A thermal lens sticks out of a drone's camera head. This part surrounds and protects it, and seals it to the head.

- The head's face is 1.6 mm thick, with a 28.7 mm hole round the lens axis.
- The lens barrel is 25 mm across, and its rim stands 15.2 mm in front of the face. It is fixed inside the head and must not be pushed sideways.
- A flat rubber ring, 28.5 mm outside, 24.4 inside and 1 thick, seals on the barrel near its rim.
- The head tilts about an axis 20 mm behind the face and 21 mm above the lens. The ground is 54 mm below that axis, and the head must tilt freely there.
- Knocks, rain, −20 to +50 °C.
- No bright reflections.
- 300 a year.

Everything here is round about the lens axis, so I turn it from 6061 bar and anodise it black against reflections.

The barrel is 16 mm long, which puts its rim 0.8 mm ahead of the lens: a flat obstacle meets metal before glass. It is 32.5 mm outside and 26.5 inside. That leaves 3 mm of wall for knocks, and 0.75 mm all round the lens, so a knock is not passed on.

A 28.5 mm spigot centres it in the head's hole. The shoulder outside gives a ring about 1.9 mm wide for the adhesive.

At the front a seat, 28.5 mm wide and 2.2 deep, takes the rubber ring, with a small flare to lead it in.

The outer front edge comes nearest the ground. Sharp, it would lie √(36² + 37.25²) = 51.8 mm from the tilt axis. A 1 mm chamfer brings that to 51.1 and leaves 2.9 mm.

The part in FreeCAD (millimetres):

```python
"""Thermal bezel."""

import FreeCAD as App
import Part
from FreeCAD import Vector

SHELL = 1.6
THERMAL = (-4.5, -21, 32.5, 16, 26.5)
SEAL_SEAT = 2.2


def turned(profile):
    """A profile (radius, z), revolved about z."""
    points = [Vector(radius, 0, z) for radius, z in profile]
    face = Part.Face(Part.makePolygon(points + points[:1]))
    return face.revolve(Vector(0, 0, 0), Vector(0, 0, 1), 360)


def bezel_profile(lens):
    """(radius, z) from the head's face outward: spigot, barrel, seat for the seal."""
    _, _, d, length, bore = lens
    r, b = d / 2, bore / 2
    return [(b, -SHELL), (b + 0.7, -SHELL), (b + 1, 0.3 - SHELL), (b + 1, 0), (r, 0), (r, length - 1), (r - 1, length), (b + 1.6, length),
            (b + 1, length - 0.6), (b + 1, length - SEAL_SEAT), (b, length - SEAL_SEAT)]


lens = THERMAL

result = turned(bezel_profile(lens))
Part.show(result)
```
